Under a robotic lawn mower, this hatch closes the battery bay, a 72 x 97 mm opening (fore and aft x across) in a flat ABS floor 50 mm above the lawn, and keeps out splashed water to IP44. Measured from the opening's middle, the floor reaches 88 mm forward, 52 mm to the rear and 90 mm to each side but narrows to 100 mm across at its rear edge, and at least 40 mm must stay free above the ground. The 0.56 kg pack rests on the hatch, with a pull ribbon 20 mm wide and 0.3 mm thick folded 40 mm under its rear end; owners open it with a screwdriver to change the pack, and 50,000 are made a year.

The hatch has to stay flat enough to seal and survive being opened by owners. It is a 4 mm plate of ABS, like the floor that it closes, injection moulded, 104 mm long and 130 wide, with its corners cut back to follow the floor.

A groove 4 mm wide and 2 deep runs round the opening and takes a 3 mm sponge cord, which the floor squeezes by a third. Six screw holes of 4 mm lie outside the groove, so water at a thread is still outside the seal. No two neighbours are more than 59 mm apart, which keeps the thin plate pressed down between them.

Inside the groove, a recess 1 mm deep gives the pull ribbon a place, so the pack lies level. With the screw heads some 43 mm remain above the ground.

CAD program (CadQuery, mm):

```python
"""Battery hatch, as it sits in the mower.

x runs to the rear, z up from the ground. The opening's middle is at x = 58, y = 0, and the floor that the hatch closes at z = 50.
"""

import cadquery as cq

SIDES = (-1, 1)
DRAFT = 1  # degrees
ST35 = (7.4, 2.8, 4)
BAY_FLOOR = 50
CORD_GROOVE = 2
BATTERY_X, BATTERY = 58, (70, 95, 39)  # ten 18650 cells
HATCH_T, HATCH_SCREWS = 4, [(BATTERY_X - 47, 25), (BATTERY_X, 60), (BATTERY_X + 47, 25)]
BATTERY_TAB = (20, 40, 30, 0.3)  # ribbon that draws the pack: width, length under the pack, length up its end, thickness


def pairs(places):
    """Each (x, y) on both sides of the middle."""
    return [(x, side * y) for x, y in places for side in SIDES]


HATCH_RING = (BATTERY[0] + 9, BATTERY[1] + 9, 7)  # length, width, corner radius


def ring_block(offset):
    """A block as deep as the cord groove, its outline set out from HATCH_RING by offset."""
    length, width, r = HATCH_RING
    return (
        cq.Workplane("XY", origin=(BATTERY_X, 0, BAY_FLOOR - CORD_GROOVE))
        .rect(length + 2 * offset, width + 2 * offset)
        .extrude(CORD_GROOVE)
        .edges("|Z")
        .fillet(r + offset)
    )


front, side, rear = HATCH_SCREWS[0][0] - 5, HATCH_SCREWS[1][1] + 5, HATCH_SCREWS[2][0] + 5
corners = [
    (front, -38),
    (front + 14, -side),
    (rear - 14, -side),
    (rear, -38),
    (rear, 38),
    (rear - 14, side),
    (front + 14, side),
    (front, 38),
]
plate = cq.Sketch().polygon(corners + corners[:1]).vertices().fillet(10)
hatch = cq.Workplane("XY", origin=(0, 0, BAY_FLOOR)).placeSketch(plate).extrude(-HATCH_T, taper=DRAFT)

hatch = hatch.cut(ring_block(2).cut(ring_block(-2)))

width, length, _, _ = BATTERY_TAB
tab_x0, tab_x1 = BATTERY_X + BATTERY[0] / 2 - length - 2, BATTERY_X + BATTERY[0] / 2 + 1
tab = cq.Sketch().rect(tab_x1 - tab_x0, width + 4).vertices().fillet(2)
hatch = hatch.cut(
    cq.Workplane("XY", origin=((tab_x0 + tab_x1) / 2, 0, BAY_FLOOR)).placeSketch(tab).extrude(-1, taper=5)
)  # the pull tab lies here

hatch = hatch.pushPoints(pairs(HATCH_SCREWS)).hole(ST35[2])

result = hatch
```
